- Side frame of a child's rocking chair: it carries seat and back, and rolls on the floor. 30,000 a year.
- Datum: the floor under mid-length; x forward, z up, in mm.
- 20 mm journals enter from inside at (-58, 194), (17, 194), (268, 142) and (±195, 40.5). Each takes a 25 mm round nut, 18.5 long, that bears 9 mm from the inner face (10 at the first) and stands at most 1 mm proud.
- The second and third belong to one seat, whose spacing varies by ±2.4.
- A 22 mm prop bar rests at (-212, 214), (-264, 206) or (-278, 153). It presses down with 141 N. A harness pulls it forward and up through links to the back, with 214 N at 48° above level in the middle place.
- Crossbars 22 thick turn at x = ±195 and must stop pointing outward, 46° below level.
- Two grip strips, 284 x 11 x 2, with six 6 mm pegs at 54 pitch.
- Seat load 392 N; centre of gravity 250 up.
- Rocks 10° each way; length under 750.

The piece is large, light and made by the ten thousand, so it is a hollow HDPE loop, blow-moulded and parted at mid-thickness. Its 28 mm thickness is the 9 mm under each nut plus a 19 mm counterbore, which leaves the nut within 0.5 mm of flush.

The runner's radius is 1,180 mm, which puts the arc's centre far above the centre of gravity, so the chair rolls back. The strips sit 7° either side of the middle and reach to 13.9°. Their peg holes are drilled after moulding.

Bores are 20.8 mm. The seat's front bore is a slot, 24 mm long and in line with the rear one, which takes up the varying spacing while its flank still carries load.

The notches seat the bar in 23 mm. The middle one hooks 9 mm over it against the harness. The other two have 20.6 mm mouths that the bar snaps through, and hold less. Lugs 15 mm high on the inner face stop the crossbars.

The part in build123d (millimetres):

```python
"""Right side."""

import math
from functools import cache
from build123d import *

WALL = 2.5
DRAFT = 1.5
EDGE_R = 4
ROOT_R = 0.3
NECK_D = 8  # outside of the blow neck; the hole through it is 3 mm
JOURNAL_D = 20
PLAY = 0.8
LEAD_IN = 2
ROOT_D = 16
NUT_D, NUT_H, HEAD_H, COUNTERBORE, NUT_PLAY = 25, 18.5, 4, 19, 1.2
STUD_L = NUT_H - HEAD_H
THREAD_PLAY = 0.6
SIDE_T = 28
PAD_T = 2
PAD_W = 11
PAD_ANGLE = 7
PEG_D = 6
PEGS = 6
PEG_PITCH = 54
RUNNER_R, RAIL_Z, RAIL_R = 1180, 217, 1900
ROCK_CENTRE = (0, RUNNER_R + PAD_T)
TOE_X, TOE_Z, TOE_R, KNEE_R = 327, 62, 18, 45
REAR_RAKE, FRONT_RAKE, REAR_POST, FRONT_POST = 16, 20, 52, 55
SILL_Z, SILL_R, LINTEL_Z, LINTEL_R = 51, 1350, 171, 2300
NOTCHES = [(-212, 214), (-264, 206), (-278, 153)]
NOTCH_W, NOTCH_LEANS, LIP_R = 23, (5, 20, 15), 24
NOTCH_BARB = 0.7  # each lip of the top and the lowest notch snaps over the bar by so much, and holds it when the harness pulls the backrest forward
HOOK = 9  # pulled along the links, the bar goes so far under the middle notch's front lip
GROOVE_W, GROOVE_DEPTH = 12, 7
FRONT_GROOVE = [(283, 104), (299, 62), (250, 52)]
REAR_GROOVE = [(-278, 118), (-298, 60), (-250, 49)]
LUG_FACE, LUG_BACK = (17, 24), [(230, 35.5), (226.5, 43), (218.5, 42)]  # centres of a stop lug's corners: two along the crossbar that bears on it, and the others
LUG_OUT, LUG_R, LUG_ROOT_R = 15, 5, 1
BACK_PIVOT, SEAT_STUD, APRON_STUD, STOP_PIVOT = (-58, 194), (17, 194), (268, 142), (195, 40.5)
SCATTER = 2.4  # seat and side shrink unlike by so much either way between the seat's studs: the rear one locates, the front one lies in a slot
STUD_SLOT = 2 * (SCATTER - PLAY)  # so much longer than wide
NUT_SLOT = 2 * SCATTER - PLAY - NUT_PLAY - THREAD_PLAY  # its counterbore is so much longer than wide, for the nut to follow
BACK_BOW = 11
BACK_ANGLE = 49
BOSS_X = 160
PROP_NECK_D = 22
STOP_T = 22
STOP_DOWN = 46


def toward(point, length, angle):
    return point[0] + length * math.cos(math.radians(angle)), point[1] + length * math.sin(math.radians(angle))


BOSS = toward(toward(BACK_PIVOT, BOSS_X, 180 - BACK_ANGLE), BACK_BOW, 270 - BACK_ANGLE)
PROP = NOTCHES[1]
LINK_ANGLE = math.degrees(math.atan2(BOSS[1] - PROP[1], BOSS[0] - PROP[0]))


def slab(outline, thickness, t):
    """An outline drafted both ways from the parting plane, with round edges."""
    with BuildPart() as p:
        with BuildSketch():
            add(outline)
            offset(amount=-t)
        extrude(amount=thickness / 2 - t, both=True, taper=DRAFT)
        flats = p.faces().filter_by(Plane.XY)
        fillet(flats.edges(), EDGE_R - t)
    return p.part


def recess(outline, depth, t, taper=10, floor_r=2.5):
    """The steel that forms a recess below z = 0; it stands 5 proud."""
    with BuildPart() as p:
        with BuildSketch(Plane.XY.offset(5)):
            add(outline)
            offset(amount=(5 * math.sin(math.radians(taper)) + t) / math.cos(math.radians(taper)))
        extrude(amount=-(5 + depth + t), taper=taper)
        fillet(p.faces().sort_by(Axis.Z)[0].edges(), floor_r + t)
    return p.part


def drawn_out(profile, length):
    """A profile in the XZ plane, turned about z, and drawn out along y by length."""
    with BuildPart() as p:
        if length:
            revolve(Location((0, length / 2, 0)) * profile, Axis((0, length / 2, 0), (0, 0, 1)), 180)
            extrude(profile, length / 2, both=True)
            add(p.part, rotation=(0, 0, 180))
        else:
            revolve(profile, Axis.Z)
    return p.part


def nut_seat(thickness, t, nut_slot=0, stud_slot=0):
    """The steel for a nut's counterbore in the upper face of a slab, and for the journal's bore through it; slots run along y."""
    slope, top, floor = math.tan(math.radians(1)), thickness / 2 + 5, thickness / 2 - COUNTERBORE - t
    wide, narrow, mouth = (NUT_D + NUT_PLAY) / 2 + t, (JOURNAL_D + PLAY) / 2 + t, t - thickness / 2
    with BuildSketch(Plane.XZ) as counterbore:
        Polygon((0, top), (wide + (top - floor) * slope, top), (wide, floor), (0, floor), align=None)
        if t:
            chamfer(counterbore.vertices().sort_by_distance((wide, floor))[0], (thickness - COUNTERBORE) / 4)
    with BuildSketch(Plane.XZ) as bore:
        lead_in, foot = LEAD_IN / 2 * (t == 0), narrow + (floor - mouth) * slope
        Polygon((0, top), (narrow, top), (narrow, floor), (foot, mouth + 2 * lead_in - t), (foot + lead_in + 0.2, mouth - t - 0.4), (0, mouth - t - 0.4), align=None)
    with BuildPart() as p:
        add([drawn_out(counterbore.sketch, nut_slot), drawn_out(bore.sketch, stud_slot)])
    return p.part


def blow_neck(tip, t, length=8):
    """The stub of the blow neck, which ends at tip and points to -x."""
    with BuildPart() as p:
        with BuildSketch(Plane(tip)):
            Rectangle(length, NECK_D / 2 + ROOT_R, align=Align.MIN)
            with Locations((0, NECK_D / 2 + ROOT_R)):
                Circle(ROOT_R + t, mode=Mode.SUBTRACT)
        revolve(axis=Axis(tip, (1, 0, 0)))
    return p.part


def blown(body, open_stud=None):
    """The hollow piece. A stud given as open_stud is opened too; this side has none, and is blown through its neck."""
    with BuildPart() as p:
        add(body(0))
        add(body(WALL), mode=Mode.SUBTRACT)
        if open_stud:
            with Locations(open_stud * Location((0, 0, STUD_L))):
                Cylinder(ROOT_D / 2 - WALL, 2 * WALL, mode=Mode.SUBTRACT)
    return p.part


def post_x(toe_x, z):
    """Where a post's edge, which passes toe_x at the toe's height, is at height z."""
    rake = FRONT_RAKE if toe_x > 0 else -REAR_RAKE
    return toe_x - (z - TOE_Z) * math.tan(math.radians(rake)), z


@cache
def side_outline():
    with BuildSketch() as window:
        rear, front = REAR_POST - TOE_X, TOE_X - FRONT_POST
        Polygon(post_x(rear, 0), post_x(front, 0), post_x(front, 250), post_x(rear, 250), align=None)
        with Locations((0, SILL_Z + SILL_R)):
            Circle(SILL_R, mode=Mode.INTERSECT)
        with Locations((0, LINTEL_Z + LINTEL_R)):
            Circle(LINTEL_R, mode=Mode.SUBTRACT)
        corners = window.vertices().sort_by(Axis.X)
        for corner, r in zip(corners, (22, 3, 3, 12)):
            fillet(window.vertices().sort_by_distance(corner)[0], r)
    with BuildSketch() as s:
        Polygon(post_x(-TOE_X, 0), post_x(TOE_X, 0), post_x(TOE_X, 250), (PROP[0], 250), PROP, post_x(-TOE_X, PROP[1] - 20), align=None)
        with Locations(ROCK_CENTRE):
            Circle(RUNNER_R, mode=Mode.INTERSECT)
        with Locations((0, RAIL_Z + RAIL_R)):
            Circle(RAIL_R, mode=Mode.SUBTRACT)
        fillet(s.vertices().sort_by(Axis.Y)[:2], TOE_R)
        fillet(s.vertices().sort_by_distance(post_x(TOE_X, RAIL_Z))[0], KNEE_R)
        roots = [toward(n, (NOTCH_W - PROP_NECK_D) / 2, LINK_ANGLE) for n in NOTCHES]
        for k in (2, 1, 0):
            if k == 1:
                with Locations(roots[k]):
                    Circle(LIP_R)  # the rear lip of the middle notch, which also stops the bar rising from the lowest
                SlotCenterPoint(toward(roots[k], HOOK / 2, LINK_ANGLE), roots[k], NOTCH_W, mode=Mode.SUBTRACT)
            else:
                with Locations(roots[k]):
                    Circle(NOTCH_W / 2, mode=Mode.SUBTRACT)
            SlotCenterPoint(toward(roots[k], 24, 90 + NOTCH_LEANS[k]), roots[k], NOTCH_W if k == 1 else PROP_NECK_D - 2 * NOTCH_BARB, mode=Mode.SUBTRACT)
        for amount in (-5, 10, -5):  # rounds the lips and the corner under them
            offset(amount=amount)
        add(window.sketch, mode=Mode.SUBTRACT)
    return s.sketch


def groove_outline(points):
    with BuildSketch() as s:
        with BuildLine():
            FilletPolyline(points, radius=12)
            offset(amount=GROOVE_W / 2)
        make_face()
    return s.sketch


@cache
def side_body(t):
    """The right side, lying flat with its outer face up."""
    inside = Plane.XY.offset(-SIDE_T / 2)
    with BuildPart() as p:
        add(slab(side_outline(), SIDE_T, t))
        grooves = [recess(groove_outline(points), GROOVE_DEPTH, t) for points in (FRONT_GROOVE, REAR_GROOVE)]
        add([inside * groove.mirror(Plane.XY) for groove in grooves], mode=Mode.SUBTRACT)
        fillet(p.edges(Select.NEW), EDGE_R - t)
        with BuildSketch(inside.offset(t)):
            Polygon(*LUG, align=None)
            offset(amount=LUG_R - t)
            mirror(about=Plane.YZ)
        extrude(amount=LUG_OUT, dir=(0, 0, -1), taper=DRAFT)
        fillet(p.faces().sort_by(Axis.Z)[:2].edges(), EDGE_R - t)
        lug_roots = p.faces().filter_by(Plane.XY).sort_by(SortBy.AREA)[-2:].sort_by(Axis.Z)[0].inner_wires().sort_by(SortBy.LENGTH)[:2]
        fillet(lug_roots.edges(), LUG_ROOT_R + t)
        with Locations(BACK_PIVOT, SEAT_STUD, *STOP_PIVOTS):
            add(nut_seat(SIDE_T, t), mode=Mode.SUBTRACT)
        with Locations(Location(APRON_STUD, SLOT_ANGLE - 90)):
            add(nut_seat(SIDE_T, t, NUT_SLOT, STUD_SLOT), mode=Mode.SUBTRACT)
        add(blow_neck(side_tip(), t))
    return p.part


def side_tip():
    outline = side_outline()
    x = outline.bounding_box().min.X
    return x, outline.closest_points((x - 1000, TOE_Z, 0))[0].Y, 0


STOP_PIVOTS = [(-STOP_PIVOT[0], STOP_PIVOT[1]), STOP_PIVOT]
SLOT_ANGLE = math.degrees(math.atan2(APRON_STUD[1] - SEAT_STUD[1], APRON_STUD[0] - SEAT_STUD[0]))  # in line with the seat's two studs
LUG = [toward(toward(STOP_PIVOT, along, -STOP_DOWN), STOP_T / 2 + LUG_R, 90 - STOP_DOWN) for along in LUG_FACE] + LUG_BACK
PAD_PLACES = [Location(ROCK_CENTRE, a) * Location((0, -RUNNER_R, -PAD_W / 2)) for a in (-PAD_ANGLE, PAD_ANGLE)]  # in the side's frame
PAD_PEGS = [Location((x, x ** 2 / (2 * RUNNER_R), 0), (-90, 0, 0)) for x in (PEG_PITCH * (k - (PEGS - 1) / 2) for k in range(PEGS))]
PEG_HOLES = [place * peg for place in PAD_PLACES for peg in PAD_PEGS]


@cache
def make_right_side():
    with BuildPart() as p:
        add(blown(side_body))
        with Locations(PEG_HOLES):
            Cylinder(PEG_D / 2, 8, mode=Mode.SUBTRACT)
    return p.part


result = make_right_side()
```
